- One of two supports for the pivot of a sprung wheel arm under a field cart. This one takes the clamping force of the pivot bolt.
- Datum: the pivot's axis, horizontal and parallel to a 40 mm square steel tube with 5 mm corners. It lies under the tube's centreline, 27 mm below its underside.
- A fixed steel sleeve, 20 mm outside and 13 mm bore, ends square against this support, 100 mm from the arm's middle.
- An M12 bolt passes through sleeve and support, tightened to 60 N m, with a 24 mm washer on the far side.
- Loads at the axis: up to 5 kN across the tube and 1.4 kN along the axis, in blows.
- It is the lowest point of the chassis, so it should hang little below the pivot.
- Mud and stones; 120 a year.

A flat plate welded to the tube does this job, laser cut from 8 mm S235 without tooling. The bolt pulls about 60 / (0.2 x 0.012) = 25 kN. On the sleeve's chamfered end that is roughly 170 MPa, which the steel bears. The faces under sleeve and washer are kept free of paint, so the clamp doesn't settle.

The hole is 12.5 mm: it passes the bolt but stops the sleeve. Below the axis the plate reaches only 20 mm, with rounded corners, to keep ground clearance.

Under the tube it is 52 mm wide. 5 kN at 27 mm gives 135 N m, about 37 MPa. Along the axis, 1.4 kN bends the 8 mm thickness to about 68 MPa. A nose runs up the tube's outer face for 35 mm, to where the upper corner begins, and adds weld on a second face.

CAD program (CadQuery, mm):

```python
"""Clamp lug. The pivot bolt, at 60 N m, clamps the sleeve's end against it.

x runs outward from the tube's outer face, and y is the height over the ground: the pivot's axis is at x = -20, y = 345.2, along z.
"""

import math
import cadquery as cq

BEAM = 40
BEAM_R = 5
LOWER_Z = 392
PIVOT_LUG_T = 8
PIVOT_LUG_NOSE = 12
TYRE_R = 165
LEAN = 4
PIVOT_Y, PIVOT_Z, PIVOT_OUT = 391, 208, -BEAM / 2  # the pivot is lower than the arm is long, so that side grip can't lock it
PIVOT_HEIGHT = TYRE_R + PIVOT_Z * math.cos(math.radians(LEAN)) - PIVOT_Y * math.sin(math.radians(LEAN))
PIVOT_HOLE = 12.5

hole = PIVOT_HOLE

under, foot, top = LOWER_Z - BEAM / 2, PIVOT_HEIGHT - BEAM / 2, LOWER_Z + BEAM / 2 - BEAM_R
lug = (
    cq.Workplane("XY")
    .polyline([(-BEAM, under), (-BEAM, foot), (PIVOT_LUG_NOSE, foot), (PIVOT_LUG_NOSE, under), (PIVOT_LUG_T, top), (0, top), (0, under)])
    .close()
    .moveTo(PIVOT_OUT, PIVOT_HEIGHT)
    .circle(hole / 2)
    .extrude(PIVOT_LUG_T)
    .edges("|Z and <X and <Y")
    .fillet(18)
    .edges("|Z and >X and <Y")
    .fillet(30)
)

result = lug
```
